- Shuts a glue valve by pulling back into its seat, and on the way draws at least 0.08 ml of glue back from the outlet.
- Datum: the wide end of the seat's 90° cone, z toward the outlet. The cone narrows rearward from 8 to 6.2 mm. Ahead of it lie an 8 mm bore 2 mm long and a lead-in to 8.6 mm.
- The seat is acetal; keep its pressure under 15 MPa.
- Stem: 4.96 mm, ending in a 60° cone and an M4 stud 6.7 mm long.
- Beyond the seat the chamber is 11 mm wide up to z 14.3. The head moves 5 mm into it, and glue flows round it.
- It is tightened from the outlet side with a hand tool, chamber removed.
- Pull: up to 185 N. Glue at 1 MPa.
- 1,500 a year.

The draw-back sets the diameter. A 7.8 mm land moving through the 2 mm bore displaces 47.8 × 2 = 96 mm³, or 0.096 ml, with 0.1 mm of clearance per side. The land is 2.5 mm long, so it spans the whole bore when shut.

Behind it a 90° cone runs down to 5.6 mm. It bears on the seat between 6.2 and 7.8 mm, an area of 17.6 mm², so 185 N press with 10.5 MPa.

In front is a 7 mm hexagon for a socket spanner, with its corners trimmed to the land's diameter. The head is 10.5 mm long, and fully open it ends at z 14.3, just where the chamber narrows. A 1.5 mm chamfer eases the flow there.

The rear has a 60° countersink that centres the head on the stem, and an M4 thread 7.3 mm deep. It is turned from 316 bar, and the hexagon is milled.

The part in CadQuery (millimetres):

```python
"""Poppet head. z = 0 is its rear face, the narrow end of the cone; with the valve shut it lies at z -1.2 from the brief's datum."""

from math import cos, radians, tan
import cadquery as cq

DRILL_POINT = 118
POINT_SLOPE = 1 / tan(radians(DRILL_POINT / 2))  # rise of a drill's cone for each mm of radius
CONE_ANGLE = 60  # of the countersink that centres the head on the stem; the cone toward the seat has 90
CONE_SLOPE = 1 / tan(radians(CONE_ANGLE / 2))
M4 = (4, 0.7, 3.3)
GUIDE_BORE = 5
STEM_D = GUIDE_BORE - 0.04
SUCK_BORE = 8
HEAD_D, HEAD_BASE_D, HEAD_LAND, HEAD_L, HEAD_HEX, HEAD_CHAMFER = SUCK_BORE - 0.2, 5.6, 2.5, 10.5, 7, 1.5
HEAD_THREAD_L, HEAD_DRILL_L = 7.3, 8.4
HEAD_CONE_L = (HEAD_D - HEAD_BASE_D) / 2
HEAD_HEX_Z = HEAD_CONE_L + HEAD_LAND


def to_axis(points):
    """Solid of revolution about z of everything between a contour of (diameter, z) points and the axis."""
    half = [(0, points[0][1])] + [(d / 2, z) for d, z in points]
    if points[-1][0] > 0:
        half.append((0, points[-1][1]))
    return cq.Workplane("XZ").polyline(half).close().revolve(360, (0, 0, 0), (0, 1, 0))


blank = to_axis([
    (HEAD_BASE_D, 0),
    (HEAD_D, HEAD_CONE_L),
    (HEAD_D, HEAD_L - HEAD_CHAMFER),
    (HEAD_D - 2 * HEAD_CHAMFER, HEAD_L),
])

around_hex = (
    cq.Workplane("XY", origin=(0, 0, HEAD_HEX_Z))
    .circle(HEAD_D)
    .polygon(6, HEAD_HEX / cos(radians(30)))
    .extrude(HEAD_L)
)

bore = to_axis([
    (STEM_D, 0),
    (M4[0], (STEM_D - M4[0]) / 2 * CONE_SLOPE),
    (M4[0], HEAD_THREAD_L),
    (M4[2], HEAD_THREAD_L),
    (M4[2], HEAD_DRILL_L),
    (0, HEAD_DRILL_L + M4[2] / 2 * POINT_SLOPE),
])

head = blank.cut(around_hex).cut(bore)

result = head
```
